When a carriage is taken out of its rail, its loaded balls would fall out. One retainer on each side must keep them in; 1,200 are needed a year. Heights are from the module's underside, widths from its middle.
- Balls: 3 mm, in two rows 19.7 mm out, 11.5 and 18 mm high.
- Block: 51 mm long, side face 19.4 mm out. The far lips of its tracks are 9.9 and 19.6 mm high.
- End caps: a slot 2.6 mm wide, midway between the rows, with its floor 21.3 mm out. It turns inward over each cap's outer side to 16.2 mm, on seats 68.2 mm apart. A rubber wiper, already screwed on, presses on each cap's outer side and covers the seat.
- Rail: wall 22.3 mm out between the rows. No contact in use with rail or balls.
- Fitted by hand after the balls are in.

Only 1.1 mm lies between the balls' outer edge, 21.2 mm out, and the rail. A thin strip fits: 0.6 mm of 304, lying from 21.3 to 21.9 mm, clear of both. It is laser cut and its two hooks are bent, so it slides over the caps without screws. The hooks don't snap in; the wipers press on them and keep the strip from sliding out.

Along the block it is 5.4 mm wide. From its edge to the far lip of a track is then 2.87 mm, too little for a 3 mm ball. If the strip shifts by its 0.1 mm of play in the slots, the gap grows to 2.94 mm and still holds.

Beyond the block it narrows to 2.4 mm to enter the caps' slots. The wide length is 50.6 mm, so its shoulders stay clear of the caps. The hooks are 68.2 mm apart inside, to match their seats, with an inner bend radius equal to the thickness.

The model, in build123d:

```python
"""Ball retainer, lying on its outer face with its hooks up.

x runs along the block from its middle, y across the strip from midway between the ball rows; z = 0 is 21.9 mm out from the module's middle, and z points inward.
"""

from build123d import *

BLOCK_L = 51
CAP_L = 9.2
STRIP_T, STRIP_W, STRIP_NECK_W, STRIP_Y, STRIP_R, STRIP_HOOK_Y, STRIP_PLAY = 0.6, 5.4, 2.4, 21.3, 0.6, 16.2, 0.1  # ball retainer
STRIP_L = BLOCK_L + 2 * CAP_L
STRIP_HOOK = STRIP_Y + STRIP_T - STRIP_HOOK_Y


def strip_outline(length):
    """The ball retainer is wide along the block, and necked where it lies in the caps' slots."""
    with BuildSketch() as outline:
        Rectangle(length, STRIP_NECK_W)
        RectangleRounded(BLOCK_L - 4 * STRIP_PLAY, STRIP_W, STRIP_R)
    return outline.sketch


with BuildPart() as strip:
    with BuildSketch(Plane.XZ) as section:
        Rectangle(STRIP_L, STRIP_HOOK, align=(Align.CENTER, Align.MIN))
        fillet(section.vertices().group_by(Axis.Y)[0], STRIP_R + STRIP_T)
        with Locations((0, STRIP_T)):
            RectangleRounded(STRIP_L - 2 * STRIP_T, 2 * STRIP_HOOK, STRIP_R, align=(Align.CENTER, Align.MIN), mode=Mode.SUBTRACT)
    extrude(amount=STRIP_W / 2, both=True)
    extrude(strip_outline(STRIP_L), amount=STRIP_HOOK, mode=Mode.INTERSECT)

result = strip.part
```
